A flat laser scanner at each end of a patrol robot must look out through a slot in the shell. This part holds it at the right height above the deck.

- Deck: a flat 4 mm plate, with three 3.4 mm holes on a 56 mm circle, one of them pointing to the robot's end.
- Scanner: 76 mm in diameter, 0.19 kg. Its flat base lies 21 mm above the deck and has three M3 threads, 7 mm deep, on the same circle.
- Long screws come up from under the deck.
- The scanner's two cables, 3.5 mm and 2.4 mm thick, leave its base at and near the middle and must get out toward the robot's middle.
- Nothing may stand out beyond the scanner.
- Dry, under the shell; shaken by driving on gravel. The maker has no money for a tool. 60 a year.

The load is a mere 0.19 kg, so height and the cables decide the shape. A ring 21 mm high, 66 mm outside and 46 mm inside, follows the screw circle and leaves the middle free for the cables. Three M3 × 30 screws pass through deck and ring and reach 5 mm into the scanner, so the ring needs no threads. Its 10 mm width leaves 3.3 mm of wall on either side of each 3.4 mm hole.

A gateway 14 mm wide and 17 mm high lets both cables out toward the robot's middle. The 4 mm left above it keeps the upper face whole, so the scanner rests on a full ring.

Printed in PA12, holes and gateway come in one step without a tool. The part is hidden and stays unpainted.

The model, in FreeCAD:

```python
"""Scanner stand."""

import math
import FreeCAD as App
import Part
from FreeCAD import Vector

CLEAR = {3: 3.4, 4: 4.5, 5: 5.5, 6: 6.6, 8: 9}  # ISO 273 medium
CHASSIS_TOP = 338
PROFILE = 30
DECK_T = 4
DECK_Z = CHASSIS_TOP + PROFILE
DECK_TOP = DECK_Z + DECK_T
SCANNER_Z = 393
SCANNER_PCD = 56


def polar(radius, angle):
    return radius * math.cos(math.radians(angle)), radius * math.sin(math.radians(angle))


def circle_of(pcd, count, start=0):
    return [polar(pcd / 2, start + 360 * k / count) for k in range(count)]


def block(x0, x1, y0, y1, z0, z1):
    return Part.makeBox(x1 - x0, y1 - y0, z1 - z0, Vector(x0, y0, z0))


height = SCANNER_Z - DECK_TOP
stand = Part.makeCylinder(SCANNER_PCD / 2 + 5, height)
stand = stand.cut(Part.makeCylinder(SCANNER_PCD / 2 - 5, height))
stand = stand.cut(block(-SCANNER_PCD, 0, -7, 7, 0, height - 4))
for x, y in circle_of(SCANNER_PCD, 3):
    stand = stand.cut(Part.makeCylinder(CLEAR[3] / 2, height, Vector(x, y, 0)))

result = stand
Part.show(result)
```
